- Encloses one long side of a vertical linear module and carries one edge of its sealing strip.
- Datum: the module's back face and centre line; z forward, lengths from the lower end.
- Module: 440 mm long, 56 mm wide, 48 mm deep. A motor housing follows at 440.
- Base side face 26 mm off centre, with M3 threads at lengths 21 and 433, z 20.
- Inside, a slider 42 mm wide reaches z 44. Its neck, 21 mm wide, passes out through the front.
- The strip is 36 mm wide, lies at z 48 and is held by magnetic tape 4.6 mm wide and 1.5 mm thick.
- The opposite cover also needs 4 mm of thread depth at z 30; one section should serve both.
- 200 a year; dust and light chips.

Everything this cover does is the same along its length, so it is an extruded section in 6063-T6, sawn to 439.6 mm. The missing 0.4 mm keeps it from jamming against the motor housing.

The wall is 2 mm thick. At the front a 3 mm lip turns inward and stops 11.5 mm off centre, 1 mm from the moving neck. Its underside clears the slider by 1 mm too. A groove 5 mm wide and 1.5 mm deep, centred 15.5 mm off the middle, sinks the magnetic tape flush under the strip's edge.

Inside runs a rib 6 mm high and 2 mm deep at z 30. This side has no use for it, but the opposite cover needs it for thread depth, and one die then makes both. Two shallow lines run along the outside.

Two 3.4 mm holes match the base's threads; the cover carries no load beyond its own weight and the strip's.

The part in build123d (millimetres):

```python
"""Z plain side cover. side is +1 for the one that carries the sensors."""

from types import SimpleNamespace as Sizes
from build123d import *

XN = (-1, 0, 0)
YP = (0, 1, 0)
ZP = (0, 0, 1)
BELOW = (Align.CENTER, Align.CENTER, Align.MAX)
CUT = Mode.SUBTRACT
PITCH = {2: 0.4, 3: 0.5, 4: 0.7, 5: 0.8, 6: 1}
CLEARANCE = {2: 2.4, 3: 3.4, 4: 4.5, 5: 5.5, 6: 6.6}
PROFILE_PLAY = 0.4  # beside an extruded or sawn face
SUPPORT = Sizes(name="Support", length=570, height=70, carriage=344, rail=520, cover_screws=(30, 285, 540), sensor_rails=(156, 414), sensors=())
X = Sizes(name="X", length=554, height=80, carriage=336, rail=510, cover_screws=(40, 277, 514), sensor_rails=(168, 392), sensors=(149, 397, 427))
Y = Sizes(name="Y", length=764, height=80, carriage=412, rail=720, cover_screws=(41, 295, 469, 723), sensor_rails=(162, 576), sensors=(121, 562, 592))
Z = Sizes(name="Z", length=440, height=48, carriage=143, rail=400, cover_screws=(21, 433), sensor_rails=(92, 356), sensors=(92, 340, 372))
HALF = 67.5
COVER_EDGE = 1.5
COVER_RIB = Sizes(half=3, height=2)  # inside a side cover, for the sensor rails' threads
TAPE_WIDTH = 5
TAPE_THICK = 1.5
END_PLATE = 10
SCREW_12 = Sizes(d=12, lead=5, axis=28, nut=22, nut_body=25, flange=40, flats=24, flange_thick=6, circle=32, angles=(-30, 30), screw=3, fixed=(8, 22, 7), floating=(6, 19, 6),
                 spacer=3.5, journal=24, drive=6, tip=35, stub=8.5, groove=5.7, clip=0.7, lock=(14, 6.5), sunk=3.5, head="Cap", bolt=10, inlet=(15.5, 2))
SADDLE = Sizes(half=52, width=HALF, top=22, bar_y=48.5, plate=6.5, plate_x=53, ear_x=71, ear_z=11, ear_screw=(66, 57.5), lift_x=55, hold_x=90, frame_x=104, frame_y=66.7, frame_z=19.5, roof=11, corner=2)
ROLLER_D = 7
ROLLER_Z = ROLLER_D / 2 + 0.6  # clear of the covers' lips
SADDLE.axle = 132.5  # the axles slide in, and the carriage covers keep them there
SADDLE.lift_z = ROLLER_Z
SADDLE.strip = Sizes(thick=0.1, bend=50, lift=8, foot=1)  # bent to 190 MPa, 360 if it is drawn tight
NIPPLE = 4
Z_GREASE_PORT_X = 250
BRACKET_THICK = 15
UPRIGHT_X = 3
BEAM_GAP = 1
Z_HALF, Z_WALL, Z_LIP, Z_LIP_Y, Z_LINES = 28, 2, 3, 12, (36, 42)
Z_COVER_SCREW_Z = 20
Z_TAPE_Y = 15.5
ADAPTER_THICK = 16
SENSOR_RAIL = Sizes(length=130, short=80, end=7.5, width=10, height=7, floor=2, lip=1.5, room=6.4, slot=3.4, down=21, z_down=18)
SPAN, X_SETBACK, BEAM_END, Z_BOTTOM = 718, 8, 8, 94
BRIDGE_X = END_PLATE + SUPPORT.carriage
BEAM_BACK = BRIDGE_X + UPRIGHT_X
BEAM_Z = X.height + SADDLE.top + BRACKET_THICK + BEAM_GAP + HALF
HEAD_Y = BEAM_END + END_PLATE + Y.carriage
ADAPTER_BACK = BEAM_BACK - Y.height - SADDLE.top
SUPPORT.frame = Pos(END_PLATE, HALF, 0)
X.frame = Pos(X_SETBACK + END_PLATE, HALF + SPAN, 0)
Y.frame = Plane((BEAM_BACK, BEAM_END + END_PLATE, BEAM_Z), x_dir=YP, z_dir=XN).location
Z.frame = Plane((ADAPTER_BACK - ADAPTER_THICK, HEAD_Y, Z_BOTTOM), x_dir=ZP, z_dir=XN).location


def facing(point, way):
    return Plane(point, z_dir=way).location


def outline(corners):
    """A sketch through corners (u, v) or (u, v, fillet radius)."""
    with BuildSketch(mode=Mode.PRIVATE) as sketch:
        Polygon(*(c[:2] for c in corners), align=None)
        for u, v, radius in (c for c in corners if len(c) > 2 and c[2]):
            fillet(sketch.vertices().sort_by_distance((u, v, 0))[0], radius)
    return sketch.sketch


def prism(plane, corners, start, end, mode=Mode.ADD):
    extrude(plane.offset(start) * outline(corners), amount=end - start, dir=plane.z_dir, mode=mode)


def drill(points, way, d, depth):
    with Locations(*(facing(p, way) for p in points)):
        Cylinder(d / 2, depth, align=BELOW, mode=CUT)


def tap(points, way, m, depth, blind=True):
    drill(points, way, m, depth)
    if blind:
        drill(points, way, m - PITCH[m], depth + 2 * PITCH[m])


def grid(xs, ys, zs):
    """All combinations; a plain number stands for itself."""
    xs, ys, zs = (v if isinstance(v, (tuple, list)) else (v,) for v in (xs, ys, zs))
    return [(x, y, z) for x in xs for y in ys for z in zs]


def pair(offset, middle=0):
    return (middle - offset, middle + offset)


def sensor_rail_holes(module):
    length = SENSOR_RAIL.short if module is Z else SENSOR_RAIL.length
    return [x for middle in module.sensor_rails for x in pair(length / 2 - SENSOR_RAIL.end, middle)]


def cover_rib(wall, z):
    low, high = pair(COVER_RIB.half, z)
    return [(wall, high), (wall - COVER_RIB.height, high), (wall - COVER_RIB.height, low), (wall, low)]


def z_cover_section(side):
    top, inner, (a, b) = Z.height, Z_HALF - Z_WALL, pair(TAPE_WIDTH / 2, Z_TAPE_Y)
    lines = [p for z in Z_LINES for p in ((Z_HALF, z - 0.7), (Z_HALF - 0.5, z), (Z_HALF, z + 0.7))]
    section = [(Z_LIP_Y - 0.5, top - Z_LIP), (inner, top - Z_LIP), *cover_rib(inner, top - SENSOR_RAIL.z_down), (inner, 0), (Z_HALF, 0), *lines, (Z_HALF, top - COVER_EDGE), (Z_HALF - COVER_EDGE, top),
               (b, top), (b, top - TAPE_THICK), (a, top - TAPE_THICK), (a, top), (Z_LIP_Y - 0.5, top)]
    return [(side * y, z) for y, z in section]


def z_grease_port():
    return [(Z_GREASE_PORT_X, Z_HALF, SCREW_12.axis + SCREW_12.inlet[1])]


side = -1

with BuildPart() as cover:
    prism(Plane.YZ, z_cover_section(1), 0, Z.length - PROFILE_PLAY)
    drill(grid(Z.cover_screws, Z_HALF, Z_COVER_SCREW_Z), YP, CLEARANCE[3], Z_WALL)
    if side > 0:
        tap(grid(sensor_rail_holes(Z), Z_HALF, Z.height - SENSOR_RAIL.z_down), YP, 3, Z_WALL + COVER_RIB.height, blind=False)
        tap(z_grease_port(), YP, NIPPLE, Z_WALL + COVER_RIB.height, blind=False)
    else:
        mirror(about=Plane.XZ, mode=Mode.REPLACE)

result = cover.part
```
